We need an oil container for the underside of a floor-standing vacuum pump, holding 150 mL under fore-vacuum and removable for oil changes while the pump stays in place. Depths run from the flat face it seals against, which has a spigot 81.8 mm across and 4 mm long and three M6 threads on a 112 mm circle: a spinning oil nozzle reaches down to 40 mm, and the plant's floor is at 144 mm. Inside, a fixed oil well stands at 46 mm on a stem 10.03 mm across and 6 mm long, with a 45.7 mm strainer round it, and the oil shows in an M16 x 1.5 sight glass with 8 mm of thread, centred at 19.5 mm; the yearly need is 200.

To come off in place, the sump must drop 40 mm past the nozzle. It is 55 mm deep, so 144 − 55 − 40 leaves 49 mm above the floor.

The room inside is 82 mm across. Up to the upper mark's top edge it holds 5,110 mm² × 31.7 mm = 162 mL, which leaves 12 mL for well, strainer and nozzle. Two fine grooves outside mark the levels.

A round wall would give the sight glass only 2 mm of thread, so a flat pad inside thickens it to 8 mm. The floor is 9 mm thick, and a 7 mm deep blind hole takes the well's stem without piercing it.

A 3 mm O-ring cord sits in a groove 2.3 mm deep, squeezed 23%. Three screws are enough, because the air presses the sump home with 0.1 MPa × π/4 × 86² = 580 N.

It is turned from 6061, milled for the pad and anodised. At 200 a year that avoids a casting's tooling and pores.

The part in build123d (millimetres):

```python
"""Sump."""

from build123d import *

CLEAR = {3: 3.4, 4: 4.5, 5: 5.5, 6: 6.6, 8: 9, 10: 11}
ALONG_Y = Rot(-90, 0, 0)


def circle(d, count, z, start=0, below=False):
    """Places on a bolt circle; holes and shanks run along each place's -z."""
    return [Rot(0, 0, start + 360 * k / count) * Pos(d / 2, 0, z) * Rot(180 * below, 0, 0) for k in range(count)]


SUMP_D, SUMP_H = 90, 55
SUMP_BORE, SUMP_DEPTH, SUMP_MOUTH, SUMP_FLANGE_D, SUMP_FLANGE_T = 82, 46, 5, 126, 7
GLASS_M, GLASS_R, GLASS_Z, GLASS_SPOT, PAD_R, PAD_CORNER = 16, 43, -19.5, 23, 35, 9
LEVEL_MARKS = [(SUMP_D - 0.6, GLASS_Z + off, GLASS_Z + off + 0.7) for off in (0, 4.5)]
STEM_D = 10
STEM_L = 6
SUMP_SEAL = (86, 94, 2.3)
SUMP_HOLES = circle(112, 3, 0, 60, below=True)
GLASS = Pos(0, GLASS_R, GLASS_Z) * ALONG_Y


def out(distance, places):
    """The same pattern, backed off along each hole's axis."""
    return [place * Pos(0, 0, distance) for place in places]


def turned(*corners, mode=Mode.ADD):
    """Revolves a half section; a corner is (diameter, z) or (diameter, z, chamfer)."""
    with BuildSketch(Plane.XZ) as half:
        Polygon([(d / 2, z) for d, z, *_ in corners], align=None)
        for d, z, size in (corner for corner in corners if len(corner) == 3):
            chamfer(half.vertices().sort_by_distance((d / 2, z, 0))[0], size)
    revolve(half.sketch, Axis.Z, mode=mode)


def ring(bore, d, low, high, mode=Mode.ADD):
    turned((bore, low), (d, low), (d, high), (bore, high), mode=mode)


def grooves(rows, open_to):
    for root, low, high in rows:
        ring(root, open_to, low, high, Mode.SUBTRACT)


def holes(places, d, depth):
    with Locations(places):
        Cylinder(d / 2, depth, align=(Align.CENTER, Align.CENTER, Align.MAX), mode=Mode.SUBTRACT)


def sump_room():
    """The sump's inside in plan: a flat pad thickens the wall for the sight glass."""
    with BuildSketch() as room:
        Circle(SUMP_BORE / 2)
        split(bisect_by=Plane.XZ.offset(-PAD_R))
        fillet(room.vertices().group_by(Axis.Y)[-1], PAD_CORNER)
    return room.sketch


with BuildPart() as sump:
    turned((0, -SUMP_H), (SUMP_D, -SUMP_H, 2.5), (SUMP_D, -SUMP_FLANGE_T), (SUMP_FLANGE_D, -SUMP_FLANGE_T, 0.5),
           (SUMP_FLANGE_D, 0, 0.5), (SUMP_BORE, 0), (SUMP_BORE, -SUMP_MOUTH), (0, -SUMP_MOUTH))
    extrude(sump_room(), SUMP_DEPTH, dir=(0, 0, -1), mode=Mode.SUBTRACT)
    holes([Pos(0, 0, -SUMP_DEPTH)], STEM_D, STEM_L + 1)
    ring(*SUMP_SEAL[:2], -SUMP_SEAL[2], 0, Mode.SUBTRACT)
    grooves(LEVEL_MARKS, SUMP_FLANGE_D)
    holes(out(SUMP_FLANGE_T, SUMP_HOLES), CLEAR[6], SUMP_FLANGE_T)
    holes(out(3, [GLASS]), GLASS_SPOT, 3)
    holes([GLASS], GLASS_M, GLASS_R - PAD_R)

result = sump.part
```
